- Job: close the battery bay in the top of a foam aircraft pod. It is opened by hand before every flight.
- Datum: the axis about which the hatch tips, y aft, z up, in mm.
- The bay's rim on the centre plane has corners at (-3, 17), (1, -8), (160, -5), (200, 33) and (236, 57), then runs straight up. The third corner is rounded to a radius of 70 and the fourth to 200.
- The pod's outside, which the hatch carries on, is at z = 26, 44 and 62 for y = 70, 140 and 220. It is about 250 wide.
- Front: a glued-on tongue, 30 x 3, from y = -10 to 24 with its top at z = -10, hooks into the pod.
- Rear: a glued-on keeper plate, 32 x 16 x 3, front face at y = 236, foot at z = 47. A latch bolt 10 wide passes through it to y = 236.
- A black film 168 wide and 0.3 thick, with a hole of 6 at y = 143, marks a windscreen.
- Each side of the pod has a finger hollow, cut by a ball of radius 17 about x = ±134, y = 171, z = 10. Its upper part runs on into the hatch.
- Load: about 18 N of suction at 80 km/h. Outdoors, rough handling.
- 3,000 a year.

The hatch has to be light, continue the pod's shape and survive being dropped, so it is steam-moulded in EPO bead foam with a wall of about 12 mm. At 3,000 a year a mould is justified.

The hatch's mould opens upward, but those of the pod's shells open sideways. The seam therefore closes in by 1° toward each side, and the front and rear faces stand 0.5 mm clear of the rim.

Foam is too soft to take the tongue and keeper on a thin edge. A block 40 mm wide carries the tongue, and one 32 mm wide backs the keeper. Two small ledges under the keeper set its height while the glue dries. Behind its window a recess leaves 2 mm beyond the bolt's tip.

The film lies in a step 1.2 mm deep, so its edge is sheltered from fingers and grass. A shallow hollow on each side gives a grip for lifting.

The part in build123d (millimetres):

```python
"""Hatch, in the aircraft's coordinates: the brief's datum lies at y = -230, z = 108."""

import math
from functools import cache
from build123d import *

NOSE_Y = -276
DRAFT = 1
PLY = 3  # plywood and ABS sheet
POD = [
    (NOSE_Y, 13, 41, 66, 53, 2, 2),
    (-269, 42, 29, 79, 55, 2, 2),
    (-249, 75, 21, 97, 60, 2.1, 2),
    (-215, 102, 14, 115, 67, 2.3, 2.1),
    (-160, 121, 7, 134, 75, 2.4, 2.1),
    (-90, 127, 1, 152, 85, 2.5, 2.2),
    (-10, 124, -2, 170, 94, 2.4, 2.3),
    (80, 117, -2, 171, 98, 2.3, 2.4),
    (170, 107, 0, 171, 100, 2.3, 2.4),
    (250, 92, 12, 169, 100, 2.4, 2.4),
    (325, 63, 32, 157, 100, 2.7, 2.4),
    (380, 39, 56, 138, 100, 3, 2.4),
    (410, 26, 74, 124, 100, 2.6, 2.3),
    (424, 16, 84, 115, 100, 2, 2),
]
ROOM = [  # inside walls of about 12 mm
    (-226, 72, 30, 95, 65, 2.3, 2.2),
    (-200, 94, 25, 107, 69, 2.3, 2.2),
    (-160, 108, 19, 121, 75, 2.4, 2.2),
    (-90, 115, 15, 140, 85, 2.5, 2.3),
    (-10, 112, 15, 157, 94, 2.4, 2.4),
    (80, 105, 15, 159, 98, 2.3, 2.4),
    (170, 95, 15, 159, 100, 2.3, 2.4),
    (250, 80, 25, 156, 100, 2.4, 2.4),
    (295, 61, 38, 149, 100, 2.4, 2.4),
    (326, 42, 54, 134, 100, 2.5, 2.4),
]
BRIDGE_Y, BRIDGE_Z, BRIDGE_STEP = (-4, 76), 130, (20, 146)  # foam between the two hatches; ahead of the step (y, z) it is thinner
BEARERS_Y, BEARER_W = (-95, -20, 62, 156), 14  # foam ribs from the belly up to the battery tray and the camera mount
DIMPLE_AT, DIMPLE_R = (134, -59, 118), 17  # finger hollow on each side of the hatch
HATCH_SEAM = [(-233, 125), (-229, 100), (-70, 103), (-30, 141), (6, 165), (6, 190)]  # (y, z) on the centre plane
HATCH_GAP = 0.5
TONGUE_Y = (-240, -206)
TONGUE_Z = 95
TONGUE_SEAT = (20, -226, 106)  # half width, front and top of the block that carries it
SCREEN_FRONT = [(84, -53), (80, -88), (66, -122), (42, -149), (0, -163)]  # black windscreen, (half width, y)
SCREEN_REAR = [SCREEN_FRONT[0], (68, -69), (40, -78), (0, -80)]
SCREEN_DEPTH = 1.2
SCREEN_HOLE = (6, -87)  # hole in the film, filled by a stud of foam: diameter, y
LATCH_H = 11
BOLT_W = 10
BOLT_OUT = 3.5
KEEPER_W, KEEPER_H, KEEPER_WINDOW, KEEPER_LEDGE = 32, 16, (24, 8), (7, 3)  # ledges on the hatch set its height: width, depth
HATCH_LATCH = (HATCH_SEAM[-1][0] + PLY + 0.5, 171)  # (y, z) of the top front edge
MOTOR_Z = 102
TRAY_Z = 20
LEFT, RIGHT = SIDES = 1, -1


def block(x0, x1, y0, y1, z0, z1):
    return Solid.make_box(x1 - x0, y1 - y0, z1 - z0, Plane((x0, y0, z0)))


def flat(corners):
    return Face(Wire.make_polygon(corners))


def sideways(outline, x0, x1):
    """An outline of (y, z), drawn along x."""
    return Solid.extrude(flat([(x0, y, z) for y, z in outline]), (x1 - x0, 0, 0))


def both_sides(half):
    """The closed outline of a half that is given as (half width, y)."""
    return [*half, *((-x, y) for x, y in reversed(half))]


def faired(rows, count):
    """Rows at even steps, on curves that pass through the given ones and never overshoot them."""
    steps = [math.hypot(b[0] - a[0], max(abs(v - u) for u, v in zip(a[1:4], b[1:4]))) for a, b in zip(rows, rows[1:])]
    rates = [[(v - u) / h for u, v in zip(a, b)] for a, b, h in zip(rows, rows[1:], steps)]
    slopes = [rates[0], *([2 * p * q / (p + q) if p * q > 0 else 0 for p, q in zip(a, b)] for a, b in zip(rates, rates[1:])), rates[-1]]
    out = []
    for i in range(count):
        s, k = i * sum(steps) / (count - 1), 0
        while k < len(steps) - 1 and s > steps[k]:
            s, k = s - steps[k], k + 1
        t, h = s / steps[k], steps[k]
        out.append([(1 + 2 * t) * (1 - t) ** 2 * a + t * (1 - t) ** 2 * h * p + t * t * (3 - 2 * t) * b + t * t * (t - 1) * h * q for a, b, p, q in zip(rows[k], rows[k + 1], slopes[k], slopes[k + 1])])
    return out


def oval_point(y, half, high, mid, full, degrees):
    c, s = math.cos(math.radians(degrees)), math.sin(math.radians(degrees))
    reach = (abs(c) ** full + abs(s) ** full) ** (-1 / full)
    return Vector(-half * reach * c, y, mid + high * reach * s)


def hull(rows, count):
    """A smooth body along y through oval sections."""
    ovals = [[oval_point(y, half, *((top - mid, mid, above) if a < 180 else (mid - bottom, mid, below)), a) for a in range(0, 360, 15)] for y, half, bottom, top, mid, above, below in faired(rows, count)]
    return Solid.make_loft([Wire([Edge.make_spline(points, periodic=True, parameters=list(range(25)))]) for points in ovals])


@cache
def pod_body():
    return hull(POD, 40)


@cache
def pod_room():
    with BuildPart() as room:
        add(hull(ROOM, 20))
        add(sideways([(BRIDGE_Y[0], 200), (BRIDGE_Y[0], BRIDGE_STEP[1]), BRIDGE_STEP, (BRIDGE_STEP[0], BRIDGE_Z), (BRIDGE_Y[1], BRIDGE_Z), (BRIDGE_Y[1], 200)], -150, 150), mode=Mode.SUBTRACT)
        add([block(-150, 150, y - BEARER_W / 2, y + BEARER_W / 2, 0, TRAY_Z + 1) for y in BEARERS_Y], mode=Mode.SUBTRACT)
    return room.part


def hatch_room(gap=0.0):
    """All that lies above the hatch's seam, which closes in toward each side for draft."""
    def seam(x):
        lean = abs(x) * math.tan(math.radians(DRAFT))
        corners = [(x, y + (lean + gap) * (1 if k < 2 else -1), z + lean) for k, (y, z) in enumerate(HATCH_SEAM)]
        outline = Wire.make_polygon([*corners, (x, corners[0][1], corners[-1][2])])
        for k, radius in ((2, 70), (3, 200)):
            outline = outline.fillet_2d(radius, [outline.vertices().sort_by_distance(corners[k])[0]])
        return outline
    return Solid.make_loft([seam(x) for x in (-150, 0, 150)], ruled=True)


def keeper_ledges(rise=0):
    """The hatch's keeper stands on them while its glue sets."""
    (wide, deep), face, foot = KEEPER_LEDGE, HATCH_SEAM[-1][0], HATCH_LATCH[1] - KEEPER_H
    return [block(x, x + wide, face, face + PLY, foot - deep, foot + rise) for x in (-KEEPER_W / 2, KEEPER_W / 2 - wide)]


def hatch_lugs():
    """The blocks under the hatch that carry its tongue and its keeper."""
    half, front, top = TONGUE_SEAT
    return [
        block(-half, half, front, TONGUE_Y[1], TONGUE_Z + PLY, top),
        block(-KEEPER_W / 2, KEEPER_W / 2, -18, HATCH_SEAM[-1][0], HATCH_LATCH[1] - KEEPER_H - KEEPER_LEDGE[1], HATCH_LATCH[1] - 4),
        *keeper_ledges(),
    ]


def dimples():
    return [Pos(side * DIMPLE_AT[0], *DIMPLE_AT[1:]) * Solid.make_sphere(DIMPLE_R) for side in SIDES]


def screen_recess():
    """The windscreen's outline, from its underside up."""
    with BuildPart() as recess:
        with BuildSketch(Plane.XY.offset(MOTOR_Z)):
            with BuildLine():
                for half in (SCREEN_FRONT, SCREEN_REAR):
                    Spline(*half[:-1], *both_sides(half)[len(half):])
            make_face()
            with Locations((0, SCREEN_HOLE[1])):
                Circle(SCREEN_HOLE[0] / 2, mode=Mode.SUBTRACT)
        extrude(amount=100, dir=(0, 0, 1))
        add(Pos(0, 0, -SCREEN_DEPTH) * pod_body(), mode=Mode.SUBTRACT)
    return recess.part


def hatch_bolt_room():
    return block(-BOLT_W / 2 - 2, BOLT_W / 2 + 2, HATCH_LATCH[0] - BOLT_OUT - 2, HATCH_LATCH[0], HATCH_LATCH[1] - 2 * KEEPER_H, HATCH_LATCH[1] - LATCH_H + KEEPER_WINDOW[1])


with BuildPart() as hatch:
    add(pod_body())
    add(hatch_room(HATCH_GAP), mode=Mode.INTERSECT)
    add(pod_room(), mode=Mode.SUBTRACT)
    add(dimples(), mode=Mode.SUBTRACT)
    add(screen_recess(), mode=Mode.SUBTRACT)
    add(hatch_lugs())
    add(hatch_bolt_room(), mode=Mode.SUBTRACT)

result = hatch.part
```
